A rope hoist on a robot's end wall needs a body round its sheave. Dimensions are in mm: x and y from the middle of the body's lower edge, z outward from the wall. An 8 thick back plate closes the rear. The sheave and gear, 175 across, turn about (31, 168.25) up to z 57; their fixed axle's 20 diameter front end needs support beyond z 59. A gear housing bolts on at z 67. Its shaft at (31, 62) has a 52 diameter bearing starting at z 64. M12 wall bolts pass at x ±117, y 22 and 294. An 8 mm rope enters the top at x −54, z 25 and leaves below at x −101, z 37.5; two 16 diameter springs enter the top at x 21 and 41, z 25. Rope and gear together load the axle with 7.4 kN. Rain follows the rope in. Forty a year.

At forty a year I mill the case from 6061 plate. A casting would need a pattern and still have its bores machined. It measures 280 × 316 mm and fills z 8 to 67.

The pocket is 250 mm wide with its corners cut off at 45°, which leaves metal for the four M12 bolts. The front wall is 8 mm thick and holds the axle's end. Even the full 7.4 kN on 20 × 7 mm would be 53 MPa.

The shaft's bearing sits 3 mm deep in this wall and otherwise in the gear housing, so the bearing itself lines the two up. Two dowels at different heights locate the back plate.

The top has a 16 mm bore for a rope bush and two 17 mm holes for the springs. A stepped bore below takes the outlet bush and a guide tube. Two slots through the floor let the rain out.

The part in FreeCAD (millimetres):

```python
"""Hoist case."""

import FreeCAD as App
import Part
from FreeCAD import Vector

CLEAR = {3: 3.4, 4: 4.5, 5: 5.5, 6: 6.6, 8: 9, 10: 11, 12: 13}
CASE_W, CASE_H, CASE_R, BACK_T, CASE_Z, LEDGE_W, LEDGE_H = 280, 316, 10, 8, 67, 12, 6
ROOM_W, ROOM_WALL, ROOM_CORNER, ROOM_R, CEILING_Z = 250, 10, 44, 11, 59
HOIST_BOLTS = [(x, y) for x in (117, -117) for y in (22, CASE_H - 22)]
BACK_SCREWS = [(x, y) for x in (-134, 134) for y in (76, 288)]
DOWELS = [(-132, CASE_H / 2), (132, CASE_H / 2 + 20)]
DOWEL_D = 8
DOWEL_DEPTH = 13
CASE_SLOTS = [(35, 40, 11), (78, 24, 11)]  # drains: middle, width, depth
ROPE_Z = 25
TAIL_X = -101
TAIL_Z = 37.5
MODULE = 2.5
PINION_TEETH = 17
GEAR_TEETH = 68
WHEEL_AT = (31, 62)
SHEAVE_AT = (WHEEL_AT[0], WHEEL_AT[1] + MODULE * (PINION_TEETH + GEAR_TEETH) / 2)
WRAP_D = 170
ROPE_X = SHEAVE_AT[0] - WRAP_D / 2
SPIGOT_D = 20
REAR_BEARING_Z = 64
HOUSING_SCREWS = [(x, y) for x in (-50, 68) for y in (26, 76)]
NOSE_X = 24
PRESSER_X = 34
SPRING_D = 16
SPRING_CAP_SCREWS = 58
TAIL_TUBE_HOLE = 15.25
BUSH_D = 16
LEAD_IN = 0.5
BEARINGS = {6205: (25, 52, 15), 6006: (30, 55, 13), 6200: (10, 30, 9), "HK1512": (15, 21, 12)}
Y = Vector(0, 1, 0)
Z = Vector(0, 0, 1)


def rounded(body, radius):
    """A prism along z with its upright edges rounded."""
    upright = [e for e in body.Edges if abs(e.Vertexes[0].Z - e.Vertexes[-1].Z) > 1]
    return body.makeFillet(radius, upright)


def lead_in(d, mouth, width=LEAD_IN):
    """The chamfer at the mouth of a bore that runs down from a point."""
    return Part.makeCone(d / 2, d / 2 + width, width, mouth - Z * width)


ROOM = [(side * x, y) for side in (1, -1) for x, y in
        [(ROOM_W / 2 - ROOM_CORNER, ROOM_WALL), (ROOM_W / 2, ROOM_WALL + ROOM_CORNER), (ROOM_W / 2, CASE_H - ROOM_WALL - ROOM_CORNER),
         (ROOM_W / 2 - ROOM_CORNER, CASE_H - ROOM_WALL)][::side]]
BIG_BORE = BEARINGS[6205][1]
SPRING_HOLES, CAP_THREADS = ([(SHEAVE_AT[0] + side * x, CASE_H, ROPE_Z) for side in (-1, 1)] for x in (PRESSER_X - NOSE_X, SPRING_CAP_SCREWS / 2))
PINION_HOLE = 48.5
OUTLET_AT = Vector(TAIL_X, 0, TAIL_Z)
OUTLET_SEAT = ROOM_WALL + 2

case = rounded(Part.makeBox(CASE_W, CASE_H, CASE_Z - BACK_T, Vector(-CASE_W / 2, 0, BACK_T)), CASE_R)
cuts = []
for side in (-1, 1):
    cuts.append(Part.makeBox(2 * LEDGE_W, CASE_H, LEDGE_H, Vector(side * CASE_W / 2 - LEDGE_W, 0, CASE_Z - LEDGE_H)))

corners = [Vector(x, y, BACK_T) for x, y in ROOM]
room = Part.Face(Part.makePolygon(corners + corners[:1])).extrude(Z * (CEILING_Z - BACK_T))
cuts.append(rounded(room, ROOM_R))

for x, width, depth in CASE_SLOTS:
    reach = ROOM_WALL + ROOM_CORNER
    cuts.append(Part.makeBox(width, 2 * reach, depth, Vector(x - width / 2, -reach, BACK_T)))

for places, d in ((HOIST_BOLTS, CLEAR[12]), (HOUSING_SCREWS, CLEAR[8]), (BACK_SCREWS, CLEAR[6]), ([SHEAVE_AT], SPIGOT_D)):
    for x, y in places:
        cuts.append(Part.makeCylinder(d / 2, CASE_Z, Vector(x, y, 0)))

cuts.append(Part.makeCylinder(PINION_HOLE / 2, CASE_Z - BACK_T, Vector(*WHEEL_AT, BACK_T)))
cuts.append(Part.makeCylinder(BIG_BORE / 2, CASE_Z - REAR_BEARING_Z, Vector(*WHEEL_AT, REAR_BEARING_Z)))
cuts.append(lead_in(BIG_BORE, Vector(*WHEEL_AT, CASE_Z)))

for x, y in DOWELS:
    cuts.append(Part.makeCylinder(DOWEL_D / 2, DOWEL_DEPTH, Vector(x, y, BACK_T)))

for places, d in (([(ROPE_X, CASE_H, ROPE_Z)], BUSH_D), (SPRING_HOLES, SPRING_D + 1), (CAP_THREADS, 6)):
    for point in places:
        cuts.append(Part.makeCylinder(d / 2, ROOM_WALL + 2, Vector(*point), -Y))

cuts.append(Part.makeCylinder(TAIL_TUBE_HOLE / 2, ROOM_CORNER, OUTLET_AT, Y))
cuts.append(Part.makeCylinder(BUSH_D / 2, OUTLET_SEAT, OUTLET_AT, Y))

for tool in cuts:
    case = case.cut(tool)

result = case.removeSplitter()
Part.show(result)
```
